At each end of a bag sealer's heated bar a brass terminal block at 28 V slides just above the earthed steel cover. This part is glued to the cover and keeps the two from touching, but must never grip the block. Measured from the bar's end face and centre line, the block covers 2 to 14 mm outward and 9 mm to either side, with its underside 2 mm above the cover. A hexagonal stud, 5.5 mm across flats, hangs from it at 9 mm outward and 5.5 mm to the right, through a window 11 mm wide and 12 mm long centred on the stud. Block and stud slide up to 1.5 mm either way along the bar. The far end is the mirror image. The place gets warm, below 90 °C. With two per machine, 3,000 are used a year.

A flat piece can be turned over, so one shape serves both mirrored ends. It is milled from 1.5 mm phenolic laminate, which insulates and bears the warmth. A laser would char the edges, and char conducts.

Under a block that hangs 2 mm up, 1.5 mm leaves a gap of 0.5 mm, so the block slides free. If it rolls, it lands on the laminate after about 3 degrees (0.5 over 9 mm) and not on steel.

The sheet is 23 x 17 mm, from 10 mm left to 13 mm right of the centre line. It overlaps the window by at least 2 mm on the right and at both ends.

The stud passes through a slot 7 mm wide and 10 mm long. That lets it move about 1.8 mm either way, and the slot's edge lies inside the window's all round, so the stud meets laminate before steel.

CAD program (FreeCAD, mm):

```python
"""Insulator."""

import FreeCAD as App
import Part
from FreeCAD import Vector

BAR_W = 20
INSULATOR_W, INSULATOR_L, INSULATOR_T = 23, 17, 1.5
TERMINAL_GAP = 2
LEAD_X = 5.5
LEAD_Y = 7


def plate(w, l, t, r=1):
    box = Part.makeBox(w, l, t, Vector(-w / 2, -l / 2, -t / 2))
    upright = [e for e in box.Edges if abs(e.tangentAt(e.FirstParameter).z) > 0.9]
    return box.makeFillet(r, upright)


def slot(length, width, height):
    """Slot along Y, centred on the origin."""
    r = width / 2
    y = length / 2 - r
    outline = Part.Wire([
        Part.LineSegment(Vector(r, -y, 0), Vector(r, y, 0)).toShape(),
        Part.Arc(Vector(r, y, 0), Vector(0, y + r, 0), Vector(-r, y, 0)).toShape(),
        Part.LineSegment(Vector(-r, y, 0), Vector(-r, -y, 0)).toShape(),
        Part.Arc(Vector(-r, -y, 0), Vector(0, -y - r, 0), Vector(r, -y, 0)).toShape(),
    ])
    solid = Part.Face(outline).extrude(Vector(0, 0, height))
    return solid.translated(Vector(0, 0, -height / 2))


insulator = plate(INSULATOR_W, INSULATOR_L, INSULATOR_T).translated(
    Vector((INSULATOR_W - BAR_W) / 2, INSULATOR_L / 2, 0)
)
# the lead's stud moves with the terminal block
lead_slot = slot(10, 7, 2 * INSULATOR_T).translated(
    Vector(LEAD_X, TERMINAL_GAP + LEAD_Y, 0)
)

result = insulator.cut(lead_slot)
Part.show(result)
```
